Please design the moving jaw of a band saw's vise. It slides on the bed's flat top, 196 mm wide, and presses the work against a fixed jaw with 3 kN. The work is anything from flats to 225 mm round bar, lying on the bed.

For mitre cuts it swivels up to 45°, anticlockwise seen from above, about an upright pivot on the bed's centreline. Measured from there, the clamping face lies 43 mm forward. An M12 screw holds the pivot, through a bush 16 mm in diameter and 16 mm high that stands on the carrier below. A clamping lever with an M10 stud and a 20 mm washer sits 44 mm behind the pivot; its stud stays put while the jaw turns, and its washer bears 16 mm above the bed. Its handle is 78 mm long and needs room to swing.

Chips and coolant cover everything. No part of the sole should swing out over the bed's edge. Annual need: 400.

A 225 mm bar touches the jaw at half its height, 112.5 mm up, so I make the face 135 mm high. It is 172 mm wide at its foot. The plate behind it is about 17.5 mm thick at its foot. There 3 kN x 95 mm = 285 N m would bend the plate alone to about 33 N/mm², which grey iron bears. Two ribs behind it keep the face from leaning back.

The ribs stand 61 mm to each side of the middle. That leaves the centre open for the pivot screw and the lever.

The lever's slot is a 45° arc of 44 mm radius round the pivot, with a milled seat for the washer, so the lever clamps at any angle. The pivot's own seat lies 15.9 mm above the bed. At 16 mm, just as high as the bush, the M12 screw, once tight, could pinch the jaw and keep it from swivelling; 15.9 mm leaves 0.1 mm of play under the screw's head. The usual ±0.2 mm on either height could use that up, so the seat is milled to ±0.03 mm and the bush's designer is asked to hold its 16 mm as closely, which leaves at least 0.04 mm. Behind the pivot the sole is nearly a half circle of 79 mm radius. Square corners would reach 110 mm from the pivot and swing over the bed's edge, 98 mm away.

It is cast in sand. Sole, slot and pivot bore are machined in one set-up, then the two seats from above, then the face.

CAD program (CadQuery, mm):

```python
"""Moving jaw."""

from math import cos, radians, sin
import cadquery as cq

DRAFT, STOCK = 1.5, 3  # of the castings: degrees, and what is machined off a face
JAW_FACE = 43
JAW_LEVER_R = 44
JAW_H = 135
JAW_FOOT = 16
PIVOT_PLAY = 0.1  # under the head of the pivot's screw; the seat's height is held to +-0.03
MITRE = 45


def polar(r, angle):
    return r * cos(radians(angle)), r * sin(radians(angle))


def rib(x, z, t):
    """A cast gusset in the xz plane, from its toe at the first x and z to its tip at the second; t thick at the foot."""
    drafted = (
        cq.Workplane("XY", origin=(sum(x) / 2, 0, z[0]))
        .rect(3 * (x[1] - x[0]), t)
        .extrude(z[1] - z[0], taper=DRAFT)
    )
    gusset = (
        cq.Workplane("XZ")
        .polyline([(x[0], z[0]), (x[1], z[0]), (x[1], z[1])])
        .close()
        .extrude(t, both=True)
        .intersect(drafted)
    )
    return gusset.edges().sort(lambda e: e.Length())[-2:].fillet(3)


def mitre_slot(radius, angle, width):
    """The arc in which a jaw swings past its clamping lever."""
    r, end = width / 2, angle - MITRE
    (x0, y0), (x1, y1) = polar(radius, angle), polar(radius, end)
    (u0, v0), (u1, v1) = polar(r, angle + 90), polar(r, end - 90)
    return (
        cq.Workplane("XY")
        .moveTo(*polar(radius + r, angle))
        .threePointArc(polar(radius + r, angle - MITRE / 2), polar(radius + r, end))
        .threePointArc((x1 + u1, y1 + v1), polar(radius - r, end))
        .threePointArc(polar(radius - r, angle - MITRE / 2), polar(radius - r, angle))
        .threePointArc((x0 + u0, y0 + v0), polar(radius + r, angle))
        .close()
    )


def jaw_seats(jaw, radius, angle):
    """The pivot's bore and the lever's slot, each with a flat seat."""
    top = JAW_FOOT + 2
    for d, z in ((16, 0), (22, JAW_FOOT - PIVOT_PLAY)):
        jaw = jaw.cut(cq.Workplane("XY", origin=(0, 0, z)).circle(d / 2).extrude(top - z))
    for width, z in ((10.2, 0), (22, JAW_FOOT)):
        jaw = jaw.cut(mitre_slot(radius, angle, width).extrude(top - z).translate((0, 0, z)))
    return jaw


def moving_jaw_casting():
    back, face, foot = JAW_FACE - 18, JAW_FACE + 6, JAW_FOOT + 1.5

    base = (
        cq.Workplane("XY", origin=((back + 5 - 76) / 2, 0, -STOCK))
        .placeSketch(cq.Sketch().rect(back + 5 + 76, 160).vertices("<X").fillet(79))
        .extrude(foot + STOCK, taper=DRAFT)
        .faces(">Z")
        .edges()
        .fillet(2)
    )
    plate = (
        cq.Workplane("XY", origin=((back + face) / 2, 0, -STOCK))
        .placeSketch(cq.Sketch().rect(face - back, 172).vertices("<X").fillet(5))
        .extrude(JAW_H + STOCK, taper=DRAFT)
    )

    # rounds the upper corners of the plate
    profile = (
        cq.Sketch()
        .polygon([
            (70, JAW_H + 5),
            (70, JAW_H),
            (82.4, JAW_H),
            (83, JAW_H - 12),
            (90, JAW_H - 12),
            (90, JAW_H + 5),
            (70, JAW_H + 5),
        ])
        .vertices(cq.selectors.NearestToPointSelector((82.4, JAW_H, 0)))
        .fillet(6)
    )
    corner = cq.Workplane("YZ", origin=(back, 0, 0)).placeSketch(profile).extrude(face - back)

    gusset = rib((-18, back + 8), (JAW_FOOT - 4, 130), 14)
    jaw = (
        base.union(plate)
        .cut(corner)
        .cut(corner.mirror("XZ"))
        .union(gusset.translate((0, 61, 0)))
        .union(gusset.translate((0, -61, 0)))
    )

    # the inside corners: along the back of the plate, and around the ribs on the foot
    on_plate = cq.selectors.BoxSelector((back - 1, -80.5, -2), (back + 4, 80.5, 121))
    on_foot = cq.selectors.BoxSelector((-20, -70, foot - 0.5), (back - 1, 70, foot + 0.5))
    return jaw.edges(on_plate + on_foot).fillet(3)


machined = cq.Workplane("XY", origin=(-90, 0, 0)).box(
    JAW_FACE + 90, 180, JAW_H, centered=(False, True, False)
)
jaw = moving_jaw_casting().intersect(machined)
result = jaw_seats(jaw, JAW_LEVER_R, 180)
```
